- A switch hangs on three busbars by claws over their upper edges. This part stops it from being lifted off until someone releases it by hand.
- Datum: the lowest bar's front face and upper edge. The bar may be 12, 15, 20, 25 or 30 mm wide, so its lower edge moves.
- It mounts on the side of a plastic rib 3.2 mm thick, with two 3.2 mm holes 13 mm in front of the bar's face, 56.5 and 67.5 above the edge.
- A guard closes the underside 33 to 35 mm below the edge. It has an opening from 7 to 22 mm in front of the bar's face for a release.
- Upward push on the switch: 50 N.
- No setting for bar width, and no tools to fit or free the switch.
- Insulating, in air up to 55 °C; the bar that it leans on runs hotter.

A long springy arm with a staircase at its end answers all five widths. Whichever steps lie in front of the bar are pushed forward, and the next one springs in under its lower edge. Each step reaches 1.4 to 1.8 mm further back than the last, which leaves about 1.2 mm of hold on every width, the arm's tilt included. The steps are undercut by more than the arm tilts, so they don't slope off the bar. A load still pulls about 3 mm behind the middle of the arm's root and eases them forward, but a friction of about 0.05 (3 mm in 65) stops that, and nylon on copper has about 0.2.

The arm is 2.9 mm thick and about 85 mm long. A 30 mm bar bends it by 5.9 mm, a strain of 1.5 × 2.9 × 5.9 / 78² = 0.4 %, which PA6-GF30 bears. The 50 N push adds about 38 MPa there, where the arm is bent furthest from the bar.

A tail, cranked forward, passes through the guard and stands out 7 mm for the fingers. The piece is moulded flat in a two-plate tool and gated at its root, so the glass fibres lie along the arm.

The model, in CadQuery:

```python
"""Bar latch. Locks the switch on the busbars: one of its steps springs in under the lowest bar. Pulled forward by its tail, it lets go.

y runs toward the bars and z up: the lowest bar's front face lies at y = 70, its upper edge at z = -62. The side on the rib is x = 0.
"""

import cadquery as cq

DRAFT = 0.6
TAPPING_PILOT = 2.45
BAR_Y = 70
BAR_PITCH = 60
BAR_WIDTHS = (12, 15, 20, 25, 30)
CLAWS = (BAR_PITCH, 0, -BAR_PITCH)
CLAW_STEM = 4
BAR_EDGES = tuple(z - CLAW_STEM / 2 for z in CLAWS)
PAWL_WIDE = 4
PAWL_BOSS = 6.5
PAWL_ARM = (66.7, 69.6)
PAWL_ROOT = (9.5, -9.5)
PAWL_SCREWS, PAWL_STEPS, PAWL_TAIL, PAWL_END = ((57, 5.5), (57, -5.5)), (1.3, 2.7, 4.2, 5.9, 7.7), (60, 62.8), -104

(front, back), edges = PAWL_ARM, [BAR_EDGES[2] - wide - 0.4 for wide in BAR_WIDTHS]
heel = edges[-1] - 1.8
root_front = PAWL_SCREWS[0][0] - 4

corners = [
    (back, PAWL_ROOT[0]),
    (root_front, PAWL_ROOT[0]),
    (root_front, PAWL_ROOT[1]),
    (front, PAWL_ROOT[1]),
    (front, heel + 3),
    (PAWL_TAIL[0], heel + 3),
    (PAWL_TAIL[0], PAWL_END),
    (PAWL_TAIL[1], PAWL_END),
    (PAWL_TAIL[1], heel),
    (BAR_Y + PAWL_STEPS[-1], heel),
]
inner_steps = (back - BAR_Y,) + PAWL_STEPS[:-1]
for inner, step, edge in reversed(list(zip(inner_steps, PAWL_STEPS, edges))):  # undercut by more than the arm tilts, so that they don't slope off the bar
    drop = step / 5 * (step - inner) / (BAR_Y + step - back)
    corners += [(BAR_Y + step, edge), (BAR_Y + inner, edge - drop)]

side = (
    cq.Sketch()
    .polygon(corners + corners[:1])
    .vertices(cq.selectors.NearestToPointSelector((front, PAWL_ROOT[1], 0)))
    .fillet(3)
)

latch = cq.Workplane("YZ").placeSketch(side).extrude(PAWL_WIDE, taper=DRAFT)

arm = (
    cq.Workplane("YZ")
    .moveTo((front + back) / 2, (heel + PAWL_ROOT[0]) / 2)
    .rect(back - front, PAWL_ROOT[0] - heel)
    .extrude(PAWL_BOSS, taper=DRAFT)
)

bosses = (
    cq.Workplane("YZ", origin=(PAWL_WIDE, 0, 0))
    .pushPoints(PAWL_SCREWS)
    .circle(6.2 / 2)
    .extrude(PAWL_BOSS - PAWL_WIDE, taper=DRAFT)
)

pilots = (
    cq.Workplane("YZ")
    .pushPoints(PAWL_SCREWS)
    .circle(TAPPING_PILOT / 2)
    .extrude(PAWL_BOSS, taper=DRAFT)
)

result = latch.union(arm).union(bosses).cut(pilots)
```
